So that a tall cabinet cannot tip, its top is tied to the wall by one part, made 3,000 times a year. The cabinet's top is a flat wooden board with two pilot holes for 3.5 mm pan-head screws, 25 and 45 mm from its rear edge, on one line square to the wall. A skirting board may hold the cabinet up to 20 mm off the wall, and the customer must be able to take up that gap without drilling the cabinet. The wall takes one 4.8 mm screw, driven by hand from the front above the cabinet. The tie must hold 200 N pulling the cabinet away from the wall, in a dry room.

A right angle of 3 mm S235 steel joins the two faces. It is laser-cut, bent once and zinc-plated, which needs no special tool at this volume.

The wall hole, 5.5 wide, is 25 above the board to leave room for a screwdriver. The 200 N therefore bends the foot with 200 x 23.5 = 4,700 N·mm. Beside the slot, 26 x 3 of steel remains, and the stress is 4,700 / 39 = 120 MPa, about half of yield. In 2 mm it would be 277, and the foot would bend.

The foot is 30 x 80. Its 4 mm slot has end centres 25 and 70 from the wall, so both screws fit at any gap from 0 to 25. The slot runs along the pull: if the screw heads slip, the cabinet moves until the slot's end stops it.

The inner bend radius is 3, one thickness, and the free corners are rounded to 4.

The model, in CadQuery:

```python
"""Wall angle. The wall lies at y = 0, the cabinet's top at z = 0."""

import cadquery as cq

CLEAR_D = 5.5
PAN_HOLE = 4
ANGLE_W, ANGLE_L, ANGLE_H, ANGLE_T, ANGLE_R, ANGLE_CORNER = 30, 80, 34, 3, 3, 4
ANGLE_SCREWS, ANGLE_TRAVEL, WALL_HOLE_Z = (25, 45), 25, 25  # its slot lets it slide out to the wall, over a skirting board
ANGLE_SLOT = (ANGLE_SCREWS[0], ANGLE_SCREWS[1] + ANGLE_TRAVEL)

part = (
    cq.Workplane("YZ")
    .polyline([(0, 0), (0, ANGLE_H), (-ANGLE_T, ANGLE_H), (-ANGLE_T, ANGLE_T), (-ANGLE_L, ANGLE_T), (-ANGLE_L, 0)])
    .close()
    .extrude(ANGLE_W / 2, both=True)
    .edges(cq.selectors.NearestToPointSelector((0, -ANGLE_T, ANGLE_T)))
    .fillet(ANGLE_R)
    .edges(cq.selectors.NearestToPointSelector((0, 0, 0)))
    .fillet(ANGLE_R + ANGLE_T)
    .edges("(|Z and <Y) or (|Y and >Z)")
    .fillet(ANGLE_CORNER)
)

slot = (
    cq.Workplane("XY", origin=(0, -sum(ANGLE_SLOT) / 2, 0))
    .slot2D(ANGLE_SLOT[1] - ANGLE_SLOT[0] + PAN_HOLE, PAN_HOLE, 90)
    .extrude(ANGLE_T)
)
wall_hole = cq.Workplane("XZ", origin=(0, 0, WALL_HOLE_Z)).circle(CLEAR_D / 2).extrude(ANGLE_T)

result = part.cut(slot).cut(wall_hole)
```
